The elbow of an arm exoskeleton turns in a fork, and this is the fork's outer side. Origin: the elbow axis on the fork block's outer face; distances toward the shoulder are positive.

- A ball bearing, 25 × 37 × 7 mm, sits on the axis with its inner side level with the block's face. It must not move outward.
- The block offers a recess 30.6 mm wide, from 47 to 79 mm. Two M5 screws arrive through it at 54 and 72 mm and need threads here.
- Two 4 mm dowels at 72 mm, 10 mm to each side, set the position.
- Two M3 cover screws pass at 55 mm, 10 mm to each side.
- An angle sensor board, 52 × 14 mm, lies 8 mm outside the block's face. It is held by two M3 screws, 22.5 mm either side of the axis along the arm, and looks at the shaft's end.
- Bearing load: about 1.8 kN in a spasm.
- Yearly need: 50.

The sensor settles the thickness: its board lies 8 mm out, so an 8 mm plate is both bearing housing and sensor mount. I laser the outline from 6061-T6, then mill the seat and dowel holes in one set-up, which keeps the bearing true to the dowels.

- The seat is 7 mm deep. The last millimetre stays as a lip with a 34 mm opening. It stops the outer ring, touches nothing that turns, and lets the sensor see the shaft.
- The head is a 54 mm disc. That leaves 3 mm outside the sensor's M3 threads and 2.5 mm between them and the bearing seat.
- A strip 29.4 mm wide runs back into the recess with 0.6 mm of room on each side, so only the dowels locate it.
- The M5 threads go right through, 8 mm, for screws that come from the far side of the fork.
- Radii of 10 mm join disc and strip.

The part in CadQuery (millimetres):

```python
"""Elbow cheek. The elbow axis is z, pointing outward; the block's outer face lies at z = 10, and the shoulder toward negative x."""

import cadquery as cq

CLEAR = {2: 2.4, 2.5: 2.9, 3: 3.4, 4: 4.5, 5: 5.5, 6: 6.6}  # ISO 273 medium
LEAD_IN = 0.5
SEAT_FIT = 0.012

SENSOR_SCREW = 22.5
CHEEK_T = 8
ARM_BEARING = (25, 37, 7)
CHEEK_SENSOR_R = 27
FORK = 10
DOWEL_D = 4
ELBOW_BLOCK_X = (-79, -47)
ELBOW_NECK = 15
ELBOW_BOLTS, ELBOW_DOWELS, ELBOW_POSTS = [(-72, 0), (-54, 0)], [(-72, -10), (-72, 10)], [(-55, -10), (-55, 10)]
SENSOR_SCREWS = [(-SENSOR_SCREW, 0), (SENSOR_SCREW, 0)]
ELBOW_CHEEK_Z = (FORK, FORK + CHEEK_T)

z = ELBOW_CHEEK_Z
half_width = ELBOW_NECK - 0.3

pad = (
    cq.Workplane("XY", origin=(0, 0, z[0]))
    .moveTo(ELBOW_BLOCK_X[0] / 2, 0)
    .rect(-ELBOW_BLOCK_X[0], 2 * half_width)
    .extrude(CHEEK_T)
    .edges("|Z and <X")
    .fillet(3)
)

# The disc and the pad as one, with the hollow corners rounded
piece = (
    cq.Workplane("XY", origin=(0, 0, z[0]))
    .circle(CHEEK_SENSOR_R)
    .extrude(CHEEK_T)
    .union(pad)
    .edges("|Z")
    .edges(cq.selectors.BoxSelector((-30, -20, z[0]), (-20, 20, z[1])))
    .fillet(10)
)

# A bearing seat with its lead-in; the lip behind it bears on the outer ring alone.
seat_r = (ARM_BEARING[1] - SEAT_FIT) / 2
sink_r = ARM_BEARING[1] / 2 + LEAD_IN
lip_r = (ARM_BEARING[1] - 3) / 2
seat = (
    cq.Workplane("XZ")
    .polyline([
        (0, z[0]),
        (sink_r, z[0]),
        (seat_r, z[0] + sink_r - seat_r),
        (seat_r, z[0] + ARM_BEARING[2]),
        (lip_r, z[0] + ARM_BEARING[2]),
        (lip_r, z[1]),
        (0, z[1]),
    ])
    .close()
    .revolve(360, (0, 0), (0, 1))
)

# The holes start at the block's outer face and run outward
block_face = cq.Workplane(cq.Plane(origin=(0, 0, FORK), xDir=(1, 0, 0), normal=(0, 0, -1)))

result = (
    piece.cut(seat)
    .copyWorkplane(block_face)
    .pushPoints(ELBOW_BOLTS)
    .hole(5)
    .pushPoints(ELBOW_POSTS)
    .hole(CLEAR[3])
    .pushPoints(ELBOW_DOWELS)
    .cskHole(DOWEL_D, DOWEL_D + 2 * LEAD_IN, 90)
    .pushPoints(SENSOR_SCREWS)
    .hole(3)
)
```
